We need a lid for the last planetary stage in a robot's track wheel. It keeps grease in and stops the sun and three planets from wandering outward.

It sits on the end face of the ring gear, which is our datum. The ring is 154 mm outside and about 130 mm inside, and six M4 screws pass through it on a 144 mm circle. The planets' tips reach a radius of 66.8 mm. Sun and planets end 0.25 mm below the datum, but the ring and lid float 0.5 mm each way against them, and the lid must never clamp them. On the outer side a wheel disc turns 5.5 mm above the datum, in a recess 180 mm across.

The lid carries no torque. It lives in grease, inside a wheel that meets mud and water. Make 120 a year.

The awkward point is the float: a flat lid would have 0.25 mm of air and lose 0.5, so it would rub on the gears. I mill a recess 1 mm deep into the inner face. The gap is then 1.25 mm at rest and 0.75 mm at worst. The recess is 136 mm across, which clears the planets' tips by 1.2 mm and leaves a flat rim to seat on the ring.

With no torque to carry, a 4 mm disc of 6061 aluminium is enough, and 1.5 mm stays free under the turning wheel disc. It is laser-cut, recessed, drilled and anodised.

The six M4 heads are countersunk, because raised heads would hit the wheel disc. They are 9 mm across on the 144 mm circle, so their edge comes to a radius of 76.5 mm. I make the disc 158 mm across, 4 mm more than the ring, to keep 2.5 mm of metal outside them. The middle stays closed to hold the grease.

The part in FreeCAD (millimetres):

```python
"""Gear cover."""

import math
import FreeCAD as App
import Part
from FreeCAD import Vector

CLEARANCE = {3: 3.4, 4: 4.5, 5: 5.5, 6: 6.6, 8: 9, 10: 11}  # ISO 273 medium
SUNK_HEAD = 2.24  # ISO 10642 head, in screw diameters
DOWN = Vector(0, 0, -1)


def polar(r, angle):
    return r * math.cos(math.radians(angle)), r * math.sin(math.radians(angle))


def bolt_circle(d, count, start=0):
    return [polar(d / 2, start + 360 * k / count) for k in range(count)]


def from_top(points, z):
    return [Vector(x, y, z) for x, y in points]


def sunk(m, mouths, depth):
    r = CLEARANCE[m] / 2
    sink = SUNK_HEAD * m / 2
    sink_depth = sink - r
    tools = []
    for at in mouths:
        head = Part.makeCone(sink, r, sink_depth, at, DOWN)
        shank = Part.makeCylinder(r, depth - sink_depth, at + DOWN * sink_depth, DOWN)
        tools.append(head.fuse(shank))
    return tools


RING_GEAR_R = 77
GEAR_COVER_T = 4
RING_BOLTS = bolt_circle(144, 6)
RING_SCREWS = sunk(4, from_top(RING_BOLTS, GEAR_COVER_T), GEAR_COVER_T)
GEAR_COVER_RECESS = Part.makeCylinder(136 / 2, 1)  # the cover floats with the ring gear, 0.5 mm each way, and must not rub on the sun and planets

cover = Part.makeCylinder(RING_GEAR_R + 2, GEAR_COVER_T)
for tool in [GEAR_COVER_RECESS] + RING_SCREWS:
    cover = cover.cut(tool)

result = cover.removeSplitter()
Part.show(result)
```
